This part carries one folding arm of a multirotor between two centre plates; 1,600 are needed a year. Measured from the hinge axis, the plates' facing surfaces lie 6.5 mm below and 27.5 mm above, with 3.4 mm holes 11 mm inward and 15.5 mm to either side; the arm's root, 25 mm wide, turns on a 4 mm m6 dowel 36 mm long, bears 14 mm inward of the axis and 15 to 22 mm above it when raised, and rests 4 mm inward, just below the axis, when folded down. A latch lever turns on an M3 screw 18 mm inward through the 2 mm upper plate, an M4 × 9 spring plunger stands up through that plate 27 mm inward, three 3 mm motor wires pass inward 8.5 mm above the axis through a glued-in rubber sleeve 14 mm across and 7.5 mm long, and the arm brings 28 N upward in flight or a 10 N inward push when folded, both 350 mm from the axis.

Thrust makes 28 × 0.35 = 9.8 N m, which the back wall takes about 19 mm above the pin: some 520 N. The folded push makes 3.5 N m at most 6.5 mm below the pin, so at least 540 N. Both want metal on metal, and the pin wants reamed holes in line, so I mill the bracket from 6061-T6.

It is a fork 34 mm high and 37 mm wide. The slot is 25.2 mm, 0.1 mm clear of the root on each side, which leaves cheeks of 5.9 mm for the pin and the M3 threads. The back wall is 8 mm thick in its middle 18 mm, and its 14 mm wire window ends at the foot of the thrust face. A sill 4 mm high crosses the fork below the pin and stops the folded arm. The pin's holes are reamed to 3.98 mm, so the dowel presses in. An 8 mm thick ledge reaches inward under the upper plate to hold the plunger.

The model, in CadQuery:

```python
"""Hinge bracket."""

import cadquery as cq

PITCH = {1.6: 0.35, 2: 0.4, 2.5: 0.45, 3: 0.5, 4: 0.7, 5: 0.8, 6.35: 1.27}

PLATE_T, PLATE_GAP, BOARD_Z = 2, 34, 410
FLOOR_Z = BOARD_Z + PLATE_T
PLATE_Z = FLOOR_Z + PLATE_GAP
PIVOT_R = 157
PIVOT_Z = 418.5
PIN_D = 4
PIN_SEAT_D = PIN_D - 0.02
FORK_W, BRACKET_W, STOP_X, BRACKET_BACK, BRACKET_SCREW = 25.2, 37, -14, -22, (-11, 15.5)
BRACKET_WINDOW_D, BRACKET_WINDOW_Z, BRACKET_THREAD = 14, 15, 8
SILL_X = -4
SILL_TOP = -2.5
LATCH_R = 139
DETENT_R = 9
LEDGE_X = -31
LEDGE_T = 8


def block(x, y, z):
    size = [abs(b - a) for a, b in (x, y, z)]
    return cq.Workplane("XY", origin=(min(x), min(y), min(z))).box(*size, centered=False)


def about(size, middle=0):
    return (middle - size / 2, middle + size / 2)


def tap(d, points, z, way, depth):
    """Blind threads, with the core hole three pitches deeper."""
    holes = cq.Workplane("XY", origin=(0, 0, z)).pushPoints(points)
    thread = holes.circle(d / 2).extrude(way * depth)
    core = (
        cq.Workplane("XY", origin=(0, 0, z))
        .pushPoints(points)
        .circle((d - PITCH[d]) / 2)
        .extrude(way * (depth + 3 * PITCH[d]))
    )
    return thread.union(core)


def make_bracket():
    """Origin on the hinge pin."""
    low, high = FLOOR_Z - PIVOT_Z, PLATE_Z - PIVOT_Z
    screws = [(BRACKET_SCREW[0], side * BRACKET_SCREW[1]) for side in (1, -1)]
    ledge = [(LEDGE_X, high), (LEDGE_X, high - LEDGE_T), (BRACKET_BACK, high - LEDGE_T)]
    part = (
        cq.Workplane("XZ")
        .polyline([(BRACKET_BACK, low), (6, low), (6, 4), (-3, 12), (-5, high), *ledge])
        .close()
        .extrude(BRACKET_W / 2, both=True)
    )
    for x, z, r in [(6, low, 3), (6, 4, 5), (-3, 12, 8), (BRACKET_BACK, high - LEDGE_T, 2.6)]:
        part = part.edges("|Y").edges(cq.selectors.NearestToPointSelector((x, 0, z))).fillet(r)

    part = part.cut(block((SILL_X, 10), about(FORK_W), (low, high)))
    pocket = block((STOP_X, SILL_X), about(FORK_W), (SILL_TOP, SILL_TOP + PLATE_GAP))
    part = part.cut(pocket.edges("|X").fillet(2.6))
    for side in (1, -1):
        part = part.cut(block((LEDGE_X, STOP_X - 3), (side * 9, side * BRACKET_W / 2), (low, high)))

    detent = (
        cq.Workplane("XY", origin=(LATCH_R - DETENT_R - PIVOT_R, 0, high))
        .circle(4 / 2)
        .extrude(-LEDGE_T)
    )
    window = (
        cq.Workplane("YZ", origin=(BRACKET_BACK, 0, low + BRACKET_WINDOW_Z))
        .circle(BRACKET_WINDOW_D / 2)
        .extrude(STOP_X - BRACKET_BACK)
    )
    pin = cq.Workplane("XZ").circle(PIN_SEAT_D / 2).extrude(BRACKET_W / 2, both=True)
    return (
        part.cut(detent)
        .cut(window)
        .cut(pin)
        .cut(tap(3, screws, low, 1, BRACKET_THREAD))
        .cut(tap(3, [*screws, (LATCH_R - PIVOT_R, 0)], high, -1, BRACKET_THREAD))
    )


result = make_bracket()
```
